Nine solenoid valves stand in a row on ribs in a plastic case, and this part keeps them there. Each is 24 mm long, 13 mm wide and weighs 16 g; they lie at 14 mm pitch, with hoses leaving both ends. From the middle of the row, four plastic posts for 2.9 mm screws stand at 17 mm to each side and 35 mm each way along it, with their tops 2 mm above the valves. Foam tape, 12 mm wide and 3 mm thick, goes between. Other hoses pass 5.5 mm above the posts. A dropped parcel gives 50 g, so the valves push up with 71 N in all. 20,000 a year are needed.

One flat plate can hold all nine valves, and flat means a single stroke of a compound die in 1.21 mm galvanised steel. A plastic bar of that strength would be thicker, and the hoses above leave little height.

The plate is a strip 12 mm wide, like the foam, and 124 mm long, so it bears on all nine valves. Two cross bars, 46 x 12 mm, reach out to the posts. They lie at 35 mm, midway between two valves, where the posts stand clear of the hoses.

The worst bending is in the cross bars, where they leave the strip. Each screw holds 71 / 4 = 17.7 N, 11 mm from the strip's edge, so the moment is 195 N mm. On a section of 2.93 mm³ that is 67 MPa. The standard guarantees no yield for this grade, but even the softer DX52D must reach 140 MPa.

The holes are 3.4 mm, and all corners have a 2 mm radius. On the posts, the plate squeezes the foam from 3 to 2 mm.

The model, in CadQuery:

```python
"""Valve plate."""

import cadquery as cq

PLATE = 1.21
VALVE_PITCH = 14
FORK_Y = 3.5 * VALVE_PITCH
VALVE_SCREWS = [(x, side * y) for x, y in ((-17, FORK_Y - VALVE_PITCH), (17, FORK_Y - VALVE_PITCH)) for side in (-1, 1)]


def valve_plate(thick):
    x, y = VALVE_SCREWS[-1]
    return (
        cq.Workplane("XY")
        .rect(12, 9 * VALVE_PITCH - 2)
        .extrude(thick)
        .pushPoints([(0, -y), (0, y)])
        .rect(2 * x + 12, 12)
        .extrude(thick)
        .edges("|Z")
        .fillet(2)
        .faces(">Z")
        .workplane(origin=(0, 0, 0))
        .pushPoints(VALVE_SCREWS)
        .hole(2 * 1.7)
    )


result = valve_plate(PLATE)
```
